Each end of a router's beam needs a plate that closes the tube's outline and holds the fixed end of the bellows over the rails; we make 120 a year. From a datum in the middle of the cover's height, on the machine's centre line, the 400 x 600 mm tube with its 12 mm wall is centred 50 mm to the rear and 10 mm down. The bellows' frame has M6 threads 245 mm to the front, at mid-height and 290 mm above and below, and its top edge is 335 mm up; a removable 3 mm cover, 540 x 670 mm, goes over the outside, and fitters must reach into the tube for the cables.

The bellows sit well in front of the tube, so the plate has to stand out beyond it. It is 540 x 670 mm, the same as the cover, which puts its front edge 120 mm ahead of the tube and its top level with the bellows' frame.

It is laser-cut from 12 mm S235 and welded to the tube. That thickness takes M6 threads directly: three near the rear edge hold the cover. The three front holes are 7 mm clearance holes, so one long screw goes through cover and plate into the bellows' frame.

A 280 x 460 mm window with 60 mm corners gives an arm room to guide cables. It stays inside the tube's opening on all sides, so the weld has a full rim behind it.

Apart from the cloth's pull it carries no working load.

The model, in CadQuery:

```python
"""Beam end plate."""

import cadquery as cq


def row(count, pitch):
    """Evenly spaced places about the middle."""
    return [(k - (count - 1) / 2) * pitch for k in range(count)]


BEAM_LOW = 2280
BEAM_TOP = 2950
BEAM_DEPTH = 540
END_PLATE_T = 12
END_SCREWS = [(210, z) for z in row(3, 250)]
END_BELLOWS_SCREWS = [(-245, z) for z in row(3, 290)]

# hand hole
window = (
    cq.Workplane("YZ", origin=(0, 30, 0))
    .rect(280, 460)
    .extrude(END_PLATE_T)
    .edges("|X")
    .fillet(60)
)

plate = (
    cq.Workplane("YZ")
    .rect(BEAM_DEPTH, BEAM_TOP - BEAM_LOW)
    .extrude(END_PLATE_T)
    .cut(window)
    .pushPoints(END_SCREWS)
    .circle(6 / 2)
    .cutBlind(END_PLATE_T)
    .pushPoints(END_BELLOWS_SCREWS)
    .circle(7 / 2)
    .cutBlind(END_PLATE_T)
)

result = plate
```
